This upright plate is the spine of one half of a car-carrying robot; a lift hangs on its front, and a telescopic beam runs behind it. Measured from the half's outer end (y) and the floor (z), two lift rails stand at y = 680 and 2,200, and the lift drive needs M8 threads at y = 1,356 and 1,524, z = 560, 615 and 670. Four bosses, 90 mm along y and 86 along z, reach through at y = 1,600 and 2,110, z = 290 and 590, with 5 mm free all round; each pair's carrier takes eight M8 screws, 28 mm to either side of the bosses' middle, at z = 220, 380, 500 and 660. The beam's 24 mm buffer is fitted through the plate at y = 1,830, z = 380. Two M8 screws pass through to the belt's clamp at y = 1,822 and 1,878, z = 728, and the hand pendant's socket has an M16 neck at y = 70, z = 835. The half's floor lies at z = 170 and its deck at z = 875; the plate runs from the arm's outer side at y = 6 to the end plate at y = 2,285. A steered wheel sweeps through the plate's plane below z = 255, as far as y = 315. The lift brings 22 kN, with 17.7 kN of it 1.3 m in front. The half is craned by shackles here. Eighty are needed a year.

The load twists and bends the plate, and nearly every neighbour welds or screws to it, so it is one flat piece of 10 mm S355. It is laser-cut, then drilled and tapped while it lies flat. Ten millimetres also gives the M8 screws a full thread without nuts in a closed frame.

The lower edge runs at z = 170 and steps up to 318 before y = 450, which clears the turning wheel. The boss windows are 100 × 96 mm with 8 mm corners, leaving the 5 mm for setting the beam true.

Two ears rise above the deck at y = 680 and 2,200, directly over the lift rails, where the plate is stiffest. Their 26 mm holes take the shackles. The larger windows have 20 to 50 mm corner radii to keep stress down. One smaller opening near the top passes the lift's cables.

CAD program (build123d, mm):

```python
"""Wall, drawn flat: x runs from the half's outer end and y up from the ground; the thickness is centred on z = 0, and the lift is on the +z side."""

import math
from collections import namedtuple
from build123d import *

HALF = 2300
SIDE_T = 6
SKIN_T = 5
DECK_Z = 880
SILL_Z = 318
TOWER_Y = 520


def grid(us, vs):
    return [(u, v) for u in us for v in vs]


def row(middle, pitch, count):
    return [middle + pitch * (k - (count - 1) / 2) for k in range(count)]


def about(at, points, angle=0):
    c, s = math.cos(math.radians(angle)), math.sin(math.radians(angle))
    return [(at[0] + u * c - v * s, at[1] + u * s + v * c) for u, v in points]


SHACKLE_HOLE = 26
EYE_R = 32
FLOOR_Z = 170
WALL_T = 10
FRAME_TOP = DECK_Z - SKIN_T
END_Y = HALF - 15
WALL_WINDOWS = [(1780, 755, 1920, 835, 20), (1090, 260, 1240, 520, 20), (60, 440, 260, 800, 50), (800, 470, 960, 720, 20)]
WALL_EYE_Z = 897
WALL_CABLE_WAY = (548, 795, 622, 848)
CARRIER = (480, 90, 18)
CARRIER_BOSS = (86, 15)
BOSS_GAP = 5
CARRIER_SCREWS = grid((-220, -60, 60, 220), (-28, 28))
BEAM_Z = 440
BEAM_RAIL_Z, BEAM_BLOCK_Y = row(BEAM_Z, 300, 2), (1600, 2110)
BEAM_STOP = (1830, 380)
BELT_W = 36
BELT_Z = 680
CLAMP_Y = 1850
CLAMP_T = 20
CLAMP_Z = BELT_Z + BELT_W / 2 + 20
Bearing = namedtuple("Bearing", "bore d width cup")  # ISO 12240-1
GE20 = Bearing(20, 35, 16, 12)
LIFT_RAIL_Y = (680, 2200)
LIFT_Y = 1440
THRUST_Z = 450
THRUST_BLOCK = (98, 140, 70)
THRUST_PIN_Z = 45
CHEEK_T = 24
CHEEK_SCREWS = row(120, 55, 3)
TRUNNION_SPAN = THRUST_BLOCK[1] + GE20.width - GE20.cup + CHEEK_T  # between the lift drive's two columns of screws
PENDANT_AT, PENDANT_NECK = (70, 835), 16  # socket for the hand pendant
CLEAR = {3: 3.4, 4: 4.5, 5: 5.5, 6: 6.6, 8: 9, 10: 11, 12: 13.5}
Y = Vector(0, 1, 0)
Z = Vector(0, 0, 1)
UNDER = (Align.CENTER, Align.CENTER, Align.MAX)


def outline(points, plane=Plane.XY):
    """A closed sketch through (u, v) or (u, v, corner radius)."""
    turn = sum(a[0] * b[1] - a[1] * b[0] for a, b in zip(points, [*points[1:], points[0]]))
    with BuildSketch() as sketch:
        Polygon(*[p[:2] for p in points[:: 1 if turn > 0 else -1]], align=None)
        for u, v, radius in (p for p in points if len(p) > 2):
            fillet(sketch.vertices().sort_by_distance((u, v, 0))[0], radius)
    return plane * sketch.sketch


def window(u0, v0, u1, v1, radius=0):
    return [(u, v, radius) if radius else (u, v) for u, v in ((u0, v0), (u1, v0), (u1, v1), (u0, v1))]


def centred(w, h, radius=0):
    return window(-w / 2, -h / 2, w / 2, h / 2, radius)


def plate(points, t):
    extrude(outline(points), t / 2, both=True)


def cut_out(points, plane=Plane.XY, reach=30):
    extrude(outline(points, plane), reach, both=True, mode=Mode.SUBTRACT)


def holes(points, d, plane=Plane.XY, depth=None):
    """Holes into the plane's face: right through, or blind."""
    with Locations(*[plane.location * Pos(u, v) for u, v in points]):
        if depth:
            Cylinder(d / 2, depth, align=UNDER, mode=Mode.SUBTRACT)
        else:
            Hole(d / 2)


def ear(u, foot, hole):
    """The outline of a lifting ear on a level edge, toward -u."""
    return [(u + 1.8 * EYE_R, foot, 15), (u + 0.8 * EYE_R, hole + EYE_R, 25), (u - 0.8 * EYE_R, hole + EYE_R, 25), (u - 1.8 * EYE_R, foot, 15)]


BOSS_WINDOW = (CARRIER_BOSS[0] + 2 * BOSS_GAP, CARRIER[1] + 2 * BOSS_GAP, 8)
TRUNNION_Y = row(LIFT_Y, TRUNNION_SPAN, 2)
WALL_CHEEK_HOLES = grid(TRUNNION_Y, [THRUST_Z + THRUST_PIN_Z + v for v in CHEEK_SCREWS])
WALL_CLAMP_HOLES = grid(row(CLAMP_Y, 56, 2), (CLAMP_Z + CLAMP_T / 2,))

ears = [p for y in LIFT_RAIL_Y[::-1] for p in ear(y, FRAME_TOP, WALL_EYE_Z)]
with BuildPart() as part:
    plate([(SIDE_T, SILL_Z), (450, SILL_Z, 30), (TOWER_Y - 20, FLOOR_Z), (END_Y, FLOOR_Z), (END_Y, FRAME_TOP), *ears, (SIDE_T, FRAME_TOP)], WALL_T)
    for corners in [*WALL_WINDOWS, (*WALL_CABLE_WAY, 20)]:
        cut_out(window(*corners))
    for at in grid(BEAM_BLOCK_Y, BEAM_RAIL_Z):
        cut_out(centred(*BOSS_WINDOW), Plane((*at, 0), Y, Z))
    holes(WALL_CHEEK_HOLES + [p for y in BEAM_BLOCK_Y for p in about((y, BEAM_Z), CARRIER_SCREWS, 90)], 8)
    holes([PENDANT_AT], PENDANT_NECK + 0.5)
    holes([BEAM_STOP], 50)  # passes the beam's buffer
    holes(WALL_CLAMP_HOLES, CLEAR[8])
    holes(grid(LIFT_RAIL_Y, (WALL_EYE_Z,)), SHACKLE_HOLE)

result = part.part
```
